Every cable from the control cabinet enters a robot's base here. The part closes the base's rear opening and carries the main connector. Zero is the middle of the base's rear face, which is 122 mm wide and 78 mm high.

- M4 threads in the face at ±55 mm across and ±32 mm up.
- Connector: size 10B housing, centred 6 mm to one side. Four M4 screws on 83 x 32 mm, with nuts behind. Its insert, 56 x 30 mm, reaches through to the inside.
- The opening behind it is 93.6 x 46 mm, centred on the connector.
- A 1 mm rubber gasket seals against the face.
- Plugging and cable pull: allow 100 N.
- The connector carries the motors' 200 V, so the panel must be earthed to the base through its screws.
- The opening also serves for work on the drive inside, so the part comes off with the connector on it.
- IP40; 1,200 a year.

The panel is a flat adapter between two hole patterns, so I laser-cut it from 2 mm DC01 and paint it. Painted all over it would have no sure earth, with rubber behind it and paint under the screws' heads. So before painting, I have a spot 8 mm across masked on the outside round each of the four holes for the base's screws, whose 7 mm heads then bear on bare steel. A smear of grease at assembly keeps rust off the spots. Mounting the connector straight on the casting would save the panel, but its screws would need metal where the opening is now, and only about 66 x 35 mm would be left for work inside.

It is 120 x 74 mm with 4 mm corners, 1 mm inside the face at the sides and 2 mm at top and bottom. Four 4.5 mm holes take the screws to the base and four more those of the connector.

The window is 66 x 35 mm, 5 mm clear of the insert at each end and 2.5 mm above and below, so the insert and its wires pass easily. The connector's own flange is bolted over the window's edge and stiffens the sheet against plugging. The connector's screws and nuts fall inside the base's opening, so it can be mounted on the bench.

CAD program (CadQuery, mm):

```python
"""Rear panel. Seen from outside, x runs to the right and y up from the level of the base's underside; z runs outward from the gasket.
The middle of the base's rear face is at x = 0, y = 110."""

import cadquery as cq


def box(x0, x1, z0, z1):
    return [(x0, z0), (x1, z0), (x1, z1), (x0, z1)]


CLEAR = {3: 3.4, 4: 4.5, 5: 5.5, 6: 6.6, 8: 9}
BOX_LOW = 71
BOX_TOP = 149
BOX_HALF = 61
PANEL_SCREWS = box(-55, 55, 78, 142)      # they earth the panel: a spot 8 across round each is masked from paint on the outside
PLUG_AT, PLUG_HOLES = (6, 110), box(-41.5, 41.5, -16, 16)      # heavy-duty bulkhead housing, size 10B: 83 x 32
PLUG_SCREWS = [(PLUG_AT[0] + y, PLUG_AT[1] + z) for y, z in PLUG_HOLES]
PLATE = 2
PANEL_OUTLINE = box(1 - BOX_HALF, BOX_HALF - 1, BOX_LOW + 2, BOX_TOP - 2)
radius = 4

window = (
    cq.Workplane("XY")
    .center(*PLUG_AT)
    .rect(66, 35)
    .extrude(PLATE)
    .edges("|Z")
    .fillet(2)
)

flat = (
    cq.Workplane("XY")
    .polyline(PANEL_OUTLINE)
    .close()
    .extrude(PLATE)
    .edges("|Z")
    .fillet(radius)
    .faces(">Z")
    .workplane(origin=(0, 0, PLATE))
    .pushPoints(PANEL_SCREWS + PLUG_SCREWS)
    .hole(CLEAR[4])
    .cut(window)
)

result = flat
```
